- Soft pad for the hand on the left leg of a carrying handle.
- Datum: screw axis on the level seat; x to the rear, y outward along the leg, z up, in mm.
- The seat is a recess with corners at about (-16, -15), (22, -8), (25, 36) and (-11, 16), rounded to 4 mm. It is open at the front.
- Fastened by one 3.5 screw from above, head 6.7 across and 2.9 high, which the hand must not feel.
- The handle's crown beside it is 13.5 above the seat at the inner end and about 5 at y 21.
- Load: thumb and palm pressure.
- Sun, chlorinated water, wet hands.
- Needed: 20,000 a year.

TPE is soft to the hand and can be injection moulded, which suits 20,000 a year.

The pad is 14.5 mm high, so it stands 1 mm proud of the handle at its inner end and more toward the outer. The sides lean in toward the top, and a 1.2 mm radius softens the upper edge.

Solid, it would cool slowly and sink. It is therefore cored from below, which leaves a roof of 4 mm.

The screw sits at the bottom of a 7 × 16 mm well, far below the surface. It clamps a 3 mm floor, and the core stops 3.5 mm short of the well so that this floor lies fully on its seat.

The front edge of the pad's top lies less than 2 mm behind that of its base, to make room for the well. With the top's two front corners 3 mm further back, and the outer one 2 mm further in as well, the well would break out through that edge: from about y 1 to 9 the wall in front of it would run out to nothing, up to 1.5 mm below the top, and leave a thin, weak edge under the hand. Here the front wall is over 2.5 mm thick below the rounded edge. The well is no shorter than 16 mm, as that would leave a thick lump between it and the core, which would sink.

CAD program (CadQuery, mm):

```python
"""Pad left. The screw axis meets the seat at (-171, -97, 180.5); x points to the rear, z up, and outward is -y."""

import cadquery as cq

DRAFT = 1
SMALL_CLEAR = 3.9
PAD_BASE, PAD_Z = [(-183, 83), (-149, 89), (-146, 133), (-177, 116)], 180.5
PAD_TOP, PAD_TOP_Z = [(-181, 85), (-149.5, 90), (-148, 117), (-177, 109)], 195  # far enough forward to leave a wall before the screw well
PAD_SCREW, PAD_FLOOR, PAD_WELL, PAD_WELL_AT = (-171, 97), 3, (7, 16), (-171, 98.5)
PAD_CORE = [[(-164, 91), (-152.5, 93), (-150, 126), (-172, 114), (-172, 110), (-164, 110)],
            [(-163.5, 91.5), (-153, 93.5), (-151.5, 117), (-166, 111.5), (-166, 110.5), (-163.5, 110.5)]]


def level(z):
    return cq.Location((0, 0, z))


def pad_outline(points, radius=4):
    return cq.Sketch().polygon([*points, points[0]]).vertices().fillet(radius).reset()


def make_pad_right():
    pad = (
        cq.Workplane("XY")
        .placeSketch(pad_outline(PAD_BASE).moved(level(PAD_Z)), pad_outline(PAD_TOP).moved(level(PAD_TOP_Z)))
        .loft()
        .faces(">Z")
        .edges()
        .fillet(1.2)
    )

    # screw well
    well = (
        cq.Workplane("XY", origin=(*PAD_WELL_AT, PAD_Z + PAD_FLOOR))
        .placeSketch(cq.Sketch().rect(*PAD_WELL).vertices().fillet(1).reset())
        .extrude(20, taper=-DRAFT)
    )
    screw = cq.Workplane("XY", origin=(*PAD_SCREW, PAD_Z)).circle(SMALL_CLEAR / 2).extrude(PAD_FLOOR)

    # cored from below
    sections = [
        cq.Sketch().polygon([*points, points[0]]).moved(level(z))
        for z, points in zip((PAD_Z, PAD_TOP_Z - 4), PAD_CORE)
    ]
    core = cq.Workplane("XY").placeSketch(*sections).loft(ruled=True)

    return pad.cut(well).cut(screw).cut(core)


part = make_pad_right()

result = part.mirror("XZ")
```
